Design the right side plate of a manure robot's frame; it also closes the tank. 300 a year. Positions are y from nose/z above floor, mm.

Stay inside the skin: y 0–1900, top 636 rising 1.45°, corners R150.

Round seats: Ø62 420/268; Ø32 340/595; Ø9 178/510; Ø19.05 525/240, 525/470, 1695/240, 1695/470, 733/405, 777/405, 383/390, 467/390, 700/547. Ø12.7 shafts enter at 45/520, 1762/262; Ø40 grommets 69/310, 1100/626, the second inside the end of a 50.8 square beam that butts inside. Ø63.5 tubes butt inside at 75/88, 1016/284, 1244/284. M8 screws, z 42: y 100, 215, 615, each repeated at +26, +52. M24×1.5 plunger 185/81.

Cross plates, 40 mm tabs: 4.76 upright 160/260, 160/560, 651/480, 1732/160, 1732/560, and 574/45 (20 mm); 7.94 upright 1016/190, 1244/190; 6.35 level 135/103, 90/193; 6.35 falling 4° 798/131, 1630/74.

Wheel load: 4.0 kN, 232 mm outboard, at 1130/200. Shackles lift the robot. Manure, pressure washing.

One flat plate can locate every neighbour but the tubes and the beam, which only butt and need a jig, so I laser-cut it from 7.94 mm stainless steel 304 and tap the threads afterwards. That thickness gives the M24 x 1.5 plunger five turns of thread.

The outline stays 12 mm inside the skin at the top and 24 mm at the ends. Its lower edge is 25 mm above the floor to y 700, then rises to about 40 mm at y 1762 and slants up to the end.

The wheel's moment is 4.0 kN x 232 mm = 0.93 kN m. The two tubes at z 284 stand in line with the 7.94 mm tabs and take it across, so the plate needn't carry it in bending alone.

Slots have 0.2 mm play but are at least 5.6 mm wide, which leaves the 4.76 mm plates 0.84 mm. Round seats are 0.2 mm over size, so parts drop in before welding. A 10 mm hole behind each tube lets it breathe during welding. The 7.94 mm legs of the wheel's bracket then stand across the holes at z 284 and leave 1 mm open on each side, which the legs' welds must close. Nothing stands across the front tube's hole, and if it stayed open, manure and wash water would stand in that tube almost to mid-height. So I have it welded shut once the tube has cooled, and ask the left plate's designer for the same at the tube's other end. The shaft holes are 18 mm, for easy entry. Two 30 mm holes near the top corners take the shackles.

The model, in build123d:

```python
"""Side plate."""

import math
from build123d import *

def sin(angle):
    return math.sin(math.radians(angle))


def cos(angle):
    return math.cos(math.radians(angle))


def tan(angle):
    return math.tan(math.radians(angle))


def step(start, angle, along, left=0):
    """The point that lies so far along a heading from start, and so far to the left of it."""
    return (start[0] + along * cos(angle) - left * sin(angle), start[1] + along * sin(angle) + left * cos(angle))


def heading(start, end):
    return math.degrees(math.atan2(end[1] - start[1], end[0] - start[0]))


def row(count, pitch):
    return [(k - (count - 1) / 2) * pitch for k in range(count)]


def grid(across, along):
    return [(u, v) for u in row(2, across) for v in row(2, along)]


T_WALL = 4.76
T_PLATE = 6.35
T_HEAVY = 7.94
T_THICK = 12.7
TAB_W = 40
TAB_PLAY = 0.2
SLOT_MIN = 5.6
LENGTH, NOSE_TOP, TOP_SLOPE, SKIN_R = 1900, 636, 1.45, 150
PLATE_LOW = 195
RECESS_Z = 355
RECESS_YS = (450, 1620)
COVER_SCREWS = [(y + 75, RECESS_Z + z) for y in RECESS_YS for z in row(2, 230)]


def top_z(y):
    return NOSE_TOP + y * tan(TOP_SLOPE)


SIDE_INSET = 12
SIDE_END_INSET = 24
UPRIGHT_Y, SIDE_LOW = 30, 25
TUBE_D = 63.5
FRONT_TUBE = (75, 88)
BULKHEAD_Y = 158
REAR_WALL_Y, REAR_WALL_LOW = 1730, 42
OUTLET_LOW = 70
FLOOR_FRONT_Z, WEIR_Z = 145, 560  # 350 litres below the weir
TROUGH_R, TROUGH_FROM, TROUGH_TO, TROUGH_FLAT = 255, -51, 22, 11  # the rubber tips wipe it, one at all times
LIP_TAB_Z = 45
LIP_TAB_W = 20
BEAM_Y, BEAM_SIZE, BEAM_DROP = 1075, 50.8, 12
BEAM_MID = (BEAM_Y + BEAM_SIZE / 2, top_z(BEAM_Y) - BEAM_DROP - BEAM_SIZE / 2)
LIFTING_HOLES, LIFTING_D = [(100, 565), (1800, 600)], 30  # for shackles, under the covers
NOSE_WAY = (69, 310)
TAIL_WAY = (1800, 440)
POWER_WAY = (1820, 535)
ANTENNA_WAY = (965, 78)
WAY_D = 40
VENT_D = 10
ROTOR = (420, 268)  # its rubber tips clear the floor by three times the wear step of the skids
PAD_SPIGOT = 62
ARM_ANGLE = 140
ARM_L = 150
TORQUE_POST_D = 25.4
STRIPPER = (340, 595)
BOSS_SPIGOT = 32
SKID_TO = 700
TOE_SCREW_YS, HEEL_SCREW_Y, SKID_SCREW_Z = (100, 215), 615, 42  # none lies within the rotor's sweep
SKID_SCREW_YS = (*TOE_SCREW_YS, HEEL_SCREW_Y)
SKID_STEPS, SKID_STEP = 3, (26, 4)  # each next set of holes puts a worn skid 4 lower
WING_HINGE = (415, 50)
WING_TOP = 75
GUSSET_Z, GUSSET_TAB, DECK_Z, DECK_TAB = 100, 85, 190, 40
PLUNGER = (185, WING_TOP + T_THICK / 2)
PLUNGER_D = 24
LEVER_L = 85
POST_SPIGOT = 9
SPRING_SPAN = 162
STRIPPER_HOOK = step(STRIPPER, -90, LEVER_L)
STRIPPER_ANCHOR = step(STRIPPER_HOOK, 180, SPRING_SPAN)
SHAFT_D = 12.7
TRIP = (45, 520)
GATE = (1762, 262)
AXLE_Y = 1130
BRACKET_W = 220
BRACKET_TOP = 300
CONTACT = (425, 390)
BLOCK_SCREWS = [(u, 0) for u in row(2, 84)]
BATTERY_Y = 755
STRAP_SCREWS = 44
STRAP_SCREW_Z = 405
BOX = (1465, 370)
MOUNT_D = 19.05
MOUNT_SEAT = MOUNT_D + 0.2
BOX_MOUNTS = grid(330, 330)
CLIP_REACH = 10
CLIPS = {6: [(1, 700, 560)], 8: [(-1, 320, 410), (-1, 830, 510), (-1, 780, 470), (-1, 1420, 620), (-1, 1690, 620)], 10: [(-1, 780, 550)]}  # by the cable's diameter: side, y, z


def holes(points, diameter):
    with Locations(*points):
        Circle(diameter / 2, mode=Mode.SUBTRACT)


def under_top(y, drop):
    return (y, top_z(y) - drop / cos(TOP_SLOPE))


def side_outline(inset, bottom, ends=None):
    """The robot seen from the side, so far inside its skin, and if need be further at nose and tail."""
    ends = ends or inset
    with BuildSketch() as outline:
        Polygon((ends, bottom), (LENGTH - ends, bottom), under_top(LENGTH - ends, inset), under_top(ends, inset), align=None)
        fillet(outline.vertices().sort_by(Axis.Y)[-2:], SKIN_R - inset)
    return outline.sketch


def slots(tabs, mode=Mode.SUBTRACT):
    """For tabs, each given as middle, heading, width and thickness."""
    for middle, angle, width, thickness in tabs:
        with Locations(middle):
            Rectangle(width + TAB_PLAY, max(thickness + TAB_PLAY, SLOT_MIN), rotation=angle, mode=mode)


def rounded_outline(*corners):
    """A polygon of (u, v) or (u, v, corner radius)."""
    with BuildSketch() as outline:
        Polygon(*[corner[:2] for corner in corners], align=None)
        for corner in corners:
            if len(corner) == 3:
                fillet(outline.vertices().sort_by_distance((*corner[:2], 0))[0], corner[2])
    return outline.sketch


STRUT_TUBES = [(AXLE_Y + y, BRACKET_TOP - TUBE_D / 4) for y in row(2, BRACKET_W + T_HEAVY)]  # they carry the wheels' moment across the tank
TROUGH_FOOT, WEIR_FOOT = step(step(ROTOR, TROUGH_FROM, TROUGH_R), TROUGH_FROM - 90, TROUGH_FLAT), step(step(ROTOR, TROUGH_TO, TROUGH_R), TROUGH_TO + 90, 20)
FLOOR_FRONT = (ROTOR[0] + math.sqrt((TROUGH_R + T_WALL) ** 2 - (ROTOR[1] - FLOOR_FRONT_Z) ** 2), FLOOR_FRONT_Z)
FLOOR_REAR = (REAR_WALL_Y, OUTLET_LOW)
FLOOR_L, FLOOR_ANGLE = math.dist(FLOOR_FRONT, FLOOR_REAR), heading(FLOOR_FRONT, FLOOR_REAR)
FLOOR_TABS, BRACKET_TAB_Z = (150, FLOOR_L - 100), 190
TABS = {  # in the side plates: middle, heading, width and thickness
    "bulkhead": [((BULKHEAD_Y + T_WALL / 2, z), 90, TAB_W, T_WALL) for z in (260, 560)],
    "trough": [((WEIR_FOOT[0] + T_WALL / 2, WEIR_Z - 2 * TAB_W), 90, TAB_W, T_WALL), ((TROUGH_FOOT[0] + T_WALL / 2, LIP_TAB_Z), 90, LIP_TAB_W, T_WALL)],
    "rear wall": [((REAR_WALL_Y + T_WALL / 2, z), 90, TAB_W, T_WALL) for z in (160, 560)],
    "floor": [(step(FLOOR_FRONT, FLOOR_ANGLE, along, -T_PLATE / 2), FLOOR_ANGLE, TAB_W, T_PLATE) for along in FLOOR_TABS],
    "drive bracket": [((y, BRACKET_TAB_Z), 90, TAB_W, T_HEAVY) for y, _ in STRUT_TUBES],
    "wing": [((WING_HINGE[1] + along, z + T_PLATE / 2), 0, TAB_W, T_PLATE) for along, z in ((GUSSET_TAB, GUSSET_Z), (DECK_TAB, DECK_Z))],
}
WAYS = {1: (NOSE_WAY, BEAM_MID), -1: (NOSE_WAY, BEAM_MID, TAIL_WAY, POWER_WAY, ANTENNA_WAY)}
STRAP_MOUNTS = [(BATTERY_Y + y, STRAP_SCREW_Z) for y in row(2, STRAP_SCREWS)]
CLIP_MOUNTS = {cable: [(side, (y, z - cable / 2 - CLIP_REACH)) for side, y, z in places] for cable, places in CLIPS.items()}
TORQUE_POST = step(ROTOR, ARM_ANGLE, ARM_L)


def skid_holes(rise, ys=SKID_SCREW_YS):
    return [(y + k * SKID_STEP[0], SKID_SCREW_Z + k * rise) for y in ys for k in range(SKID_STEPS)]


side = 1

middle, seats = (CONTACT, BLOCK_SCREWS) if side > 0 else (BOX, BOX_MOUNTS)
with BuildPart() as plate:
    with BuildSketch(Plane.YZ):
        add(side_outline(SIDE_INSET, PLATE_LOW, SIDE_END_INSET))
        add(rounded_outline((SIDE_END_INSET, PLATE_LOW), (UPRIGHT_Y, PLATE_LOW - 15), (UPRIGHT_Y, SIDE_LOW, 6), (SKID_TO, SIDE_LOW), (GATE[0], REAR_WALL_LOW - 2, 40), (LENGTH - SIDE_END_INSET, PLATE_LOW)))
        holes([ROTOR], PAD_SPIGOT + 0.2)
        holes([STRIPPER], BOSS_SPIGOT + 0.2)
        holes(WAYS[side], WAY_D)
        holes([TRIP, GATE], SHAFT_D + 5.3)  # the hinge shafts go in here
        holes([STRIPPER_ANCHOR], POST_SPIGOT + 0.2)
        holes([FRONT_TUBE, *STRUT_TUBES], VENT_D)  # the tubes breathe while they are welded; the front one's hole is welded shut once it has cooled
        holes(skid_holes(0), 8)
        holes([PLUNGER], PLUNGER_D)
        holes(LIFTING_HOLES, LIFTING_D)
        holes([*COVER_SCREWS, *STRAP_MOUNTS, *[step(middle, 0, *seat) for seat in seats], *[at for places in CLIP_MOUNTS.values() for s, at in places if s == side]], MOUNT_SEAT)
        if side < 0:
            holes([TORQUE_POST], TORQUE_POST_D + 0.2)
        slots([tab for tabs in TABS.values() for tab in tabs])
    extrude(amount=T_HEAVY / 2, both=True)

result = plate.part
```
